Small planet wheels carry the first two reductions of a prosthetic hand's motor. Each hand has six, so 9,000 are needed a year.

- Meshes with a 12-tooth steel sun, profile shift +0.2, and a fixed 60-tooth steel ring, profile shift −0.2. Module 0.3, pressure angle 20 degrees, centre distance 5.4 mm.
- Turns on a fixed steel pin of 1.95 mm, which stands on a carrier.
- The pin ends in a conical head, 0.4 mm high and 2.75 mm across, whose end lies 2.5 mm from the carrier. The head must keep the wheel on the pin, without standing out of it.
- Space between the carrier and the next face: 2.8 mm.
- Load: up to 17 N on the pin, at either direction of turn.
- Speed: about 3,600 rpm on the pin. Greased, no dirt.

Sun and ring leave one tooth count: (60 − 12)/2 = 24. A profile shift of −0.2 matches the sun's +0.2 and keeps the 5.4 mm centre distance.

The wheel runs on a steel pin at π × 2 mm × 3,600/60 = 0.38 m/s. Phosphor bronze does this without a separate bush. Over the 1.95 mm of full bore the pressure is 17/(1.95 × 1.95) = 4.5 MPa. Each mesh carries half the pin load, 8.5 N, which is light for a 2.6 mm wide tooth.

That width leaves 0.2 mm free in the 2.8 mm space. The pin's head stops the wheel a little sooner, so its end play is 0.175 mm with the pin centred in the bore, and 0.15 mm with the pin against one side. One end of the bore has a 45° countersink, 0.65 mm deep, which takes the pin's head below the face. The rim is chamfered 0.3 mm at the same end to lead the teeth into mesh.

The blank is turned and reamed, then hobbed on its 2 mm bore, so the teeth run true to the pin.

The model, in FreeCAD:

```python
"""Planet. z = 0 is its countersunk face, away from the carrier; the carrier's face is at z = 2.7."""

import math
import FreeCAD as App
import Part
from FreeCAD import Vector

RUN = 0.05
LEAD = 0.3  # lead-in chamfer
PIN_HEAD_SUNK = 0.2
FINE = 0.3
FINE_SHIFT = 0.2
FINE_LASH = 0.03
PLANET_TEETH = 24
PLANET_W = 2.6
PLANET_BORE = 2
PIN_HEAD_H = 0.4


def polar(radius, angle):
    return Vector(radius * math.cos(math.radians(angle)), radius * math.sin(math.radians(angle)), 0)


def section(*corners):
    """Half the section of a round piece, from corners (diameter, z) or (diameter, z, chamfer)."""
    spots, points = [Vector(c[0] / 2, 0, c[1]) for c in corners], []
    for k, (spot, corner) in enumerate(zip(spots, corners)):
        sides = (spots[k - 1], spots[(k + 1) % len(spots)])
        points += [spot + (side - spot).normalize() * corner[2] for side in sides] if len(corner) > 2 and corner[2] else [spot]
    return Part.Face(Part.makePolygon(points + [points[0]]))


def flank(module, teeth, shift, lash, radius, angle=20):
    """Half the angle of an involute tooth at this radius."""
    pitch_r, press = module * teeth / 2, math.radians(angle)
    at = math.acos(min(1, pitch_r * math.cos(press) / radius))
    return math.degrees((module * (math.pi / 2 + 2 * shift * math.tan(press)) - lash) / (2 * pitch_r) + math.tan(press) - press - math.tan(at) + at)


def tip_d(module, teeth, shift):
    return module * (teeth + 2 + 2 * shift)


def gear(module, teeth, shift, lash, head=1, foot=1.25, angle=20):
    """A spur wheel of this pressure angle, with a tooth on +x."""
    tip, root = module * (teeth / 2 + shift + head), module * (teeth / 2 + shift - foot)
    start = max(root, module * teeth / 2 * math.cos(math.radians(angle)))
    start = root if start - root < 0.02 else start
    steps = [(r, flank(module, teeth, shift, lash, r, angle)) for r in (start, (start + tip) / 2, tip)]
    edges = []
    for k in range(teeth):
        at, step, low = 360 * k / teeth, 360 / teeth, steps[0][1]
        if start > root:
            edges.append(Part.LineSegment(polar(root, at - low), polar(start, at - low)).toShape())
        edges.append(Part.Arc(*(polar(r, at - a) for r, a in steps)).toShape())
        edges.append(Part.Arc(*(polar(tip, at + side * steps[2][1]) for side in (-1, 0, 1))).toShape())
        edges.append(Part.Arc(*(polar(r, at + a) for r, a in reversed(steps))).toShape())
        if start > root:
            edges.append(Part.LineSegment(polar(start, at + low), polar(root, at + low)).toShape())
        edges.append(Part.Arc(*(polar(root, at + a) for a in (low, step / 2, step - low))).toShape())
    return Part.Face(Part.Wire(edges))


def fine_wheel(teeth, shift, blank):
    """Teeth hobbed into a turned blank, whose chamfers lead them into mesh."""
    axis = Vector(0, 0, 1)
    # the blank's seam lies in a tooth gap, so that it splits no tooth
    turned = blank.rotated(Vector(0, 0, 0), axis, 180 / teeth).revolve(Vector(0, 0, 0), axis, 360)
    toothed = gear(FINE, teeth, shift, FINE_LASH, head=1.05).extrude(axis * PLANET_W)
    return turned.common(toothed)


teeth = PLANET_TEETH
width = PLANET_W
sink = PIN_HEAD_SUNK + PIN_HEAD_H + RUN

tip = tip_d(FINE, teeth, -FINE_SHIFT)

result = fine_wheel(teeth, -FINE_SHIFT, section((PLANET_BORE, 0, sink), (tip, 0, LEAD), (tip, width), (PLANET_BORE, width)))
Part.show(result)
```
